- Six of these tie the left and right sides of a welded machine frame, three low and three high. Positions count from the rail's middle and axis.
- Ends: flat steel faces at ±333 mm, 50 mm wide.
- Lower front and rear rails: a floor sheet lies 25 mm above the axis, with M5 screws at ±216 and ±318.
- Both front rails and the upper rear one: cover panels lie 25 mm to one side of the axis, with M5 screws at mid-height, at ±216 and in places ±100.
- Upper rails: pads of 40 × 30 mm are welded on top at ±240. Each brings up to 1,000 N down.
- The inside can't be reached once the frame is welded.
- 120 a year; indoor use.

Square steel tube, 50 × 50 × 3, gives both flat seats at 25 mm from the axis and matches the faces at its ends. It's sawn to 666 mm and welded in.

The pads stand only 93 mm from the ends, so bending is 1,000 × 93 = 93 N m. At the holes at ±216, where the section is weakest, that makes about 13 MPa. The size follows from the seats and the welds, not from strength.

A 3 mm wall won't hold M5 threads, so the holes take countersunk blind rivet nuts: 7 mm holes opened to 9 at the surface, which lets the sheets lie flat.

Most places use only some of the holes, or none. I drill four on top and four on one side of every rail, and the welder turns the rail so that the side row faces its panel.

The three upper rails go in with their top row facing down, so the pads stand on a plain face; I'm asking for this on the frame's welding drawing. The pads lie with their 40 mm along the rail, so they start at 220 mm, and the countersinks at ±216 reach 220.5: left on top, they'd run 0.5 mm under the pads, right where the end welds go. Both rows are symmetrical about the middle, so the side row can still face its panel.

The model, in FreeCAD:

```python
"""Cross rail."""

import FreeCAD as App
import Part
from FreeCAD import Vector

SHEET = 2  # all folded steel; the inside radius is the same
RIVET_HOLE = 7
RIVET_HEAD = 9
HALF = 385
TUBE, TUBE_WALL, TUBE_R = 50, 3, 5
POST_X = HALF - SHEET - TUBE / 2
INSIDE = POST_X - TUBE / 2  # half width between the posts
CROSS_HOLES_X = (100, 216)
FLOOR_EDGE_X = 318
Y = Vector(0, 1, 0)
Z = Vector(0, 0, 1)
SIDES = (1, -1)


def both(*values):
    return [side * value for side in SIDES for value in values]


def rounded(size, radius):
    """A square bar along x with rounded long edges."""
    bar = Part.makeBox(2 * INSIDE, size, size, Vector(-INSIDE, -size / 2, -size / 2))
    return bar.makeFillet(radius, [e for e in bar.Edges if e.BoundBox.XLength > INSIDE])


def riveted(shape, places):
    """Countersunk holes in the tube's wall for rivet nuts."""
    sink = (RIVET_HEAD - RIVET_HOLE) / 2
    for point, way in places:
        hole = Part.makeCylinder(RIVET_HOLE / 2, TUBE_WALL, point - way * TUBE_WALL, way)
        head = Part.makeCone(RIVET_HOLE / 2, RIVET_HEAD / 2, sink, point - way * sink, way)
        shape = shape.cut(hole).cut(head)
    return shape


def tube():
    return rounded(TUBE, TUBE_R).cut(rounded(TUBE - 2 * TUBE_WALL, TUBE_R - TUBE_WALL))


# the three upper rails are welded in with the top row down, so their pads stand on a plain face
rail = riveted(
    tube(),
    [(Vector(x, 0, TUBE / 2), Z) for x in both(CROSS_HOLES_X[1], FLOOR_EDGE_X)]
    + [(Vector(x, TUBE / 2, 0), Y) for x in both(*CROSS_HOLES_X)],
)

result = rail.removeSplitter()
Part.show(result)
```
